An eight-armed camera drone has a flat hub, closed on top by this plate. It ties the arm roots together; 500 are needed a year.

- Datum: the hub's axis. The arms point at 22.5° and every 45° from there.
- Each arm has a seat 1.6 mm below its top, ending at a step 121.9 mm from the axis. The plate must not stand above the arms.
- Each arm takes M2.5 screws at 118 mm out, 11.5 mm to either side of its centre line, and at 96.5 mm on that line.
- At full thrust each arm pushes inwards with 66 N. On landing, the inner screws of four arms pull down with up to 170 N, shared with a lower plate.
- A satellite receiver, 34 mm across, lies 1 mm below the plate at 90°, centred 76.8 mm out. It must see the sky.
- The craft flies outdoors, and every gram costs flight time.

The plate must be stiff, light and transparent to radio. FR4 board without copper is all three, where carbon fibre would screen the receiver. It is drilled and routed from 1.6 mm board, so it lies flush in the arms' steps.

The body is an octagon, 203 mm across flats. Its corners reach only 110 mm from the axis, short of the screws at 118 mm, so a lobe on each arm runs out to 121.5 mm and leaves 0.4 mm to the step.

Eight windows between radii 68 and 87.5 mm leave a straight spoke 21.7 mm wide along each arm. The 66 N push makes only 66 / (21.7 × 1.6) = 1.9 MPa there. One window opens over the receiver. Together with twenty slots nearer the middle, the windows save about 26 g. Inside corners are rounded for the router, and the 24 screw holes are 2.9 mm.

The model, in FreeCAD:

```python
"""Upper plate."""

import math
import FreeCAD as App
import Part
from FreeCAD import Vector

ARMS = 8
ARM_STEP = 360 / ARMS
FIRST_ARM = 90 + ARM_STEP / 2
PLATE_T = 1.6
FRAME_HOLE = 2.9
PLATE_FLAT = 101.5  # centre to the octagon's sides
LOBE_END = 121.5
LOBE_TIP_HALF, LOBE_ROOT_HALF = 15.5, 17.5
LOBE_ROOT, LOBE_FILLET, LOBE_CORNER = 100, 10, 1
ROOT_X, ROOT_Y = 118, 11.5  # the two outer screws of each arm
TONGUE_X = 96.5  # the third screw from above
WINDOW_IN, WINDOW_OUT, WINDOW_HALF = 68, 87.5, 24.5
WINDOW_CORNER_IN, WINDOW_CORNER_OUT = 6, 3
SLOT_L, SLOT_W = 25, 5.5
SLOTS = [(24.5, 0), (40, -15), (40, 15), (55.5, -15), (55.5, 15)]

ORIGIN = Vector(0, 0, 0)
UP = Vector(0, 0, 1)


def lean(depth, angle):
    return depth * math.tan(math.radians(angle))


POST_HOLES = [(ROOT_X, ROOT_Y), (ROOT_X, -ROOT_Y)]
TOP_HOLES = [*POST_HOLES, (TONGUE_X, 0)]


def rounded_face(corners):
    """Face of a polygon given as (point, corner radius) pairs."""
    arcs = []
    for i, (point, radius) in enumerate(corners):
        back = (corners[i - 1][0] - point).normalize()
        ahead = (corners[(i + 1) % len(corners)][0] - point).normalize()
        half_angle = back.getAngle(ahead) / 2
        setback = radius / math.tan(half_angle)
        middle = (back + ahead).normalize() * (radius / math.sin(half_angle) - radius)
        arcs.append((point + back * setback, point + middle, point + ahead * setback))
    edges = []
    for i, (start, middle, end) in enumerate(arcs):
        edges.append(Part.Arc(start, middle, end).toShape())
        edges.append(Part.LineSegment(end, arcs[(i + 1) % len(arcs)][0]).toShape())
    return Part.Face(Part.Wire(edges))


def plate_outline():
    # where a lobe's side meets the octagon's side
    side = Vector(math.cos(math.radians(ARM_STEP / 2)), math.sin(math.radians(ARM_STEP / 2)), 0)
    root = Vector(LOBE_ROOT, LOBE_ROOT_HALF, 0)
    tip = Vector(LOBE_END, LOBE_TIP_HALF, 0)
    along = tip - root
    meet = root + along * ((PLATE_FLAT - root.dot(side)) / along.dot(side))
    lobe = [
        (Vector(meet.x, -meet.y, 0), LOBE_FILLET),
        (Vector(LOBE_END, -LOBE_TIP_HALF, 0), LOBE_CORNER),
        (tip, LOBE_CORNER),
        (meet, LOBE_FILLET),
    ]
    corners = []
    for i in range(ARMS):
        turn = App.Rotation(UP, FIRST_ARM + i * ARM_STEP)
        corners += [(turn.multVec(point), radius) for point, radius in lobe]
    return rounded_face(corners)


def window_face():
    inner_half = WINDOW_HALF - lean(WINDOW_OUT - WINDOW_IN, ARM_STEP / 2)
    return rounded_face([
        (Vector(WINDOW_IN, -inner_half, 0), WINDOW_CORNER_IN),
        (Vector(WINDOW_OUT, -WINDOW_HALF, 0), WINDOW_CORNER_OUT),
        (Vector(WINDOW_OUT, WINDOW_HALF, 0), WINDOW_CORNER_OUT),
        (Vector(WINDOW_IN, inner_half, 0), WINDOW_CORNER_IN),
    ])


def slot_face(x, y):
    r = SLOT_W / 2
    h = SLOT_L / 2 - r
    a, b = Vector(x + r, y - h, 0), Vector(x + r, y + h, 0)
    c, d = Vector(x - r, y + h, 0), Vector(x - r, y - h, 0)
    return Part.Face(Part.Wire([
        Part.LineSegment(a, b).toShape(),
        Part.Arc(b, Vector(x, y + h + r, 0), c).toShape(),
        Part.LineSegment(c, d).toShape(),
        Part.Arc(d, Vector(x, y - h - r, 0), a).toShape(),
    ]))


thickness = Vector(0, 0, PLATE_T)
plate = plate_outline().extrude(thickness)

cutters = []
window = window_face().extrude(thickness)
for i in range(ARMS):
    cutters.append(window.rotated(ORIGIN, UP, i * ARM_STEP))
for x, y in SLOTS:
    slot = slot_face(x, y).extrude(thickness)
    for i in range(4):
        cutters.append(slot.rotated(ORIGIN, UP, i * 90))
for x, y in TOP_HOLES:
    hole = Part.makeCylinder(FRAME_HOLE / 2, PLATE_T, Vector(x, y, 0))
    for i in range(ARMS):
        cutters.append(hole.rotated(ORIGIN, UP, FIRST_ARM + i * ARM_STEP))

result = plate.cut(cutters)
Part.show(result)
```
